A bench instrument needs a removable housing piece that closes its left side, its roof and the edges of its back, 300 a year. With x forward from the housing's rear face, y from its centreline (left negative) and z up from the bench, the base plate's underside is at z 25.5 and its left edge at y -252, on feet with 18 mm necks at y -235; the outer side is at y -255, the roof rises at 19° from z 451.5, a right side sheet begins at y 253.5, and the front cover begins 0.4 mm beyond an arc of radius 667 about x -320, z 168. The back panel's face at x 1.5 offers M4 threads at y -237, z 55 and 250, and at z 432, y -121.5 and 249.5; mains electronics behind the left side are cooled by a fan with 1,800 mm² free area, and no 12 mm finger may get in.

The cover must slide on from behind while the instrument stands on its feet. I make it from 1.5 mm steel, laser-cut and bent to a 3 mm outer radius, then welded to the right side and powder-coated.

A 10 mm hem turns in under the base plate. Its edge at y -245 passes the feet's necks with 1 mm to spare. At the back, a 26 mm flange on the left and a 27.5 mm flange under the roof overlap the panel. The left flange has 5 mm holes for its M4 screws, the roof flange 4.5 mm. Powder coat insulates, and a loose mains wire could make the cover live, so the left flange's screws take toothed washers, 8 mm across, that bite through the coat and bond the cover to the earthed back panel.

Air enters through 54 slots, 4 mm wide and 73 to 83 mm long. That is some 16,500 mm², nine times the fan's free area, and far too narrow for a finger. The slots change evenly from a straight line at the back to an arc that follows the front seam, with at least 4.9 mm of steel between them. Long cut edges are broken by 0.25 mm for the hands that lift the cover off.

The part in CadQuery (millimetres):

```python
"""Rear cover."""

from math import cos, radians, sin, sqrt, tan
import cadquery as cq

Z = cq.Vector(0, 0, 1)
CLEAR = {3: 3.4, 4: 4.5, 5: 5.5, 6: 6.6}
EDGE_BREAK = 0.25  # on the cut edges that a hand meets
SHEET, BEND, GAP = 1.5, 3, 0.4  # BEND is the outer radius
HALF, FLOOR, REAR_TOP, ROOF = 255, 24, 451.5, 19
SEAM_C, SEAM_R = cq.Vector(-320, 168), 667
HEM = 10
REAR_HEM = 26
ROOF_HEM_Z = 424
VENT_W = 4
VENTS = {"upper": (22, [(26, 432.5), (26, 397), (26, 362)], [(227, 502.5), (246, 468.5), (262.5, 433.5)]),  # count, first and last slot
         "lower": (32, [(26, 123), (26, 88.5), (26, 54)], [(316, 132.5), (313, 93), (307.5, 54)])}
PLATE = 8
WALL_TOP = 440
MID, CHAMBER = 64, 363
LEFT, RIGHT = MID - CHAMBER / 2, MID + CHAMBER / 2


def way(angle):
    return cq.Vector(cos(radians(angle)), sin(radians(angle)))


EAVE = cq.Vector(0, REAR_TOP)
UNDER_EAVE = EAVE + way(ROOF - 90) * BEND
SEAM_ALONG = (SEAM_C - UNDER_EAVE).dot(way(ROOF)) + sqrt(SEAM_R**2 - (SEAM_C - UNDER_EAVE).dot(way(ROOF + 90)) ** 2)
SEAM_FOOT = SEAM_C.x + sqrt(SEAM_R**2 - (FLOOR + BEND - SEAM_C.y) ** 2)
EAVE_BOLTS = [(y, WALL_TOP - 8) for y in (LEFT - PLATE / 2, RIGHT + PLATE / 2)]
FLANGE_BOLTS = [(REAR_HEM - HALF - 8, z) for z in (55, 250)]


def bent(workplane, points, length):
    """A sheet with one bend: its outer line turns left at the middle one of the three points."""
    first, corner, last = [cq.Vector(*p) for p in points]
    a, b = (corner - first).normalized(), (last - corner).normalized()
    m, n = Z.cross(a), Z.cross(b)
    setback = BEND * tan(a.getAngle(b) / 2)
    p, q = corner - a * setback, corner + b * setback
    centre = p + m * BEND
    middle = (corner - centre).normalized()
    p_in, q_in = p + m * SHEET, q + n * SHEET
    first_in, last_in = first + m * SHEET, last + n * SHEET
    return (
        workplane.moveTo(first.x, first.y)
        .lineTo(p.x, p.y)
        .threePointArc(centre + middle * BEND, q)
        .lineTo(last.x, last.y)
        .lineTo(last_in.x, last_in.y)
        .lineTo(q_in.x, q_in.y)
        .threePointArc(centre + middle * (BEND - SHEET), p_in)
        .lineTo(first_in.x, first_in.y)
        .close()
        .extrude(length)
    )


def vent_slots(sketch, name):
    """The slots change evenly from a straight one to an arc that follows the seam."""
    count, first, last = VENTS[name]
    (x, top), _, (_, bottom) = first
    sketch = sketch.moveTo(x, (top + bottom) / 2).slot2D(top - bottom + VENT_W, VENT_W, 90)
    for k in range(1, count):
        line = [cq.Vector(*a) + (cq.Vector(*b) - cq.Vector(*a)) * (k / (count - 1)) for a, b in zip(first, last)]
        path = cq.Edge.makeThreePointArc(*line)
        spots = [path.positionAt(u) for u in (0, 0.5, 1)]
        along = [path.tangentAt(u) * (VENT_W / 2) for u in (0, 0.5, 1)]
        left = [p + Z.cross(t) for p, t in zip(spots, along)]
        right = [p - Z.cross(t) for p, t in zip(spots, along)]
        sketch = (
            sketch.moveTo(left[0].x, left[0].y)
            .threePointArc(left[1], left[2])
            .threePointArc(spots[2] + along[2], right[2])
            .threePointArc(right[1], right[0])
            .threePointArc(spots[0] - along[0], left[0])
            .close()
        )
    return sketch


def brushed(sheet, edge, drawn):
    """A sheet with the cut edges of both its faces broken."""
    skins = [f for f in sheet.faces().vals() if 2 * f.Area() > SHEET * sum(e.Length() for e in f.Edges())]
    edges = [e for f in skins for e in f.Edges() if drawn(e)]
    rims = [e for e in edges if sum(e.isSame(other) for other in edges) == 1]
    return sheet.newObject(rims).chamfer(edge)


slope = cq.Vector(way(ROOF).x, 0, way(ROOF).y)
start = BEND * tan(radians(45 - ROOF / 2))

# side, with its vents
seam_top = UNDER_EAVE + way(ROOF) * SEAM_ALONG
rear_top = UNDER_EAVE + way(ROOF) * start
side = (
    cq.Workplane("XZ", origin=(0, SHEET - HALF, 0))
    .moveTo(BEND, FLOOR + BEND)
    .lineTo(SEAM_FOOT, FLOOR + BEND)
    .threePointArc((SEAM_C.x + SEAM_R, SEAM_C.y), seam_top)
    .lineTo(rear_top.x, rear_top.y)
    .close()
)
side = vent_slots(side, "upper")
side = vent_slots(side, "lower")
cover = side.extrude(SHEET)

# roof
roof_plane = cq.Plane(origin=Z * REAR_TOP + slope * start, xDir=(0, 1, 0), normal=slope)
cover = cover.union(
    bent(cq.Workplane(roof_plane), [(HALF - SHEET, 0), (-HALF, 0), (-HALF, -BEND - 1)], SEAM_ALONG - start - GAP)
)

# rear flanges of the roof and of the side
roof_end = EAVE + way(ROOF) * 10
cover = cover.union(
    bent(
        cq.Workplane("XZ", origin=(0, HALF - SHEET, 0)),
        [(roof_end.x, roof_end.y), (0, REAR_TOP), (0, ROOF_HEM_Z)],
        2 * HALF - SHEET - REAR_HEM - 2,
    )
)
cover = cover.union(
    bent(
        cq.Workplane("XY", origin=(0, 0, FLOOR + 2 * BEND)),
        [(0, REAR_HEM - HALF), (0, -HALF), (2 * BEND, -HALF)],
        REAR_TOP - FLOOR - 4 * BEND,
    )
)

# the flange that the side turns in under the base, outside the feet
cover = cover.union(
    bent(
        cq.Workplane("YZ", origin=(2 * BEND, 0, 0)),
        [(-HALF, FLOOR + 2 * BEND), (-HALF, FLOOR), (HEM - HALF, FLOOR)],
        SEAM_FOOT - 2 * BEND,
    )
)

cover = cover.cut(cq.Workplane("YZ").pushPoints(EAVE_BOLTS).circle(CLEAR[4] / 2).extrude(2 * SHEET))
cover = cover.cut(cq.Workplane("YZ").pushPoints(FLANGE_BOLTS).circle((CLEAR[4] + 0.5) / 2).extrude(2 * SHEET))
notch = cq.Vector(BEND, REAR_HEM / 2 - HALF, REAR_TOP)  # between the two rear flanges

result = brushed(cover, EDGE_BREAK, lambda e: e.Length() > 20 and (e.Center() - notch).Length > BEND)
```
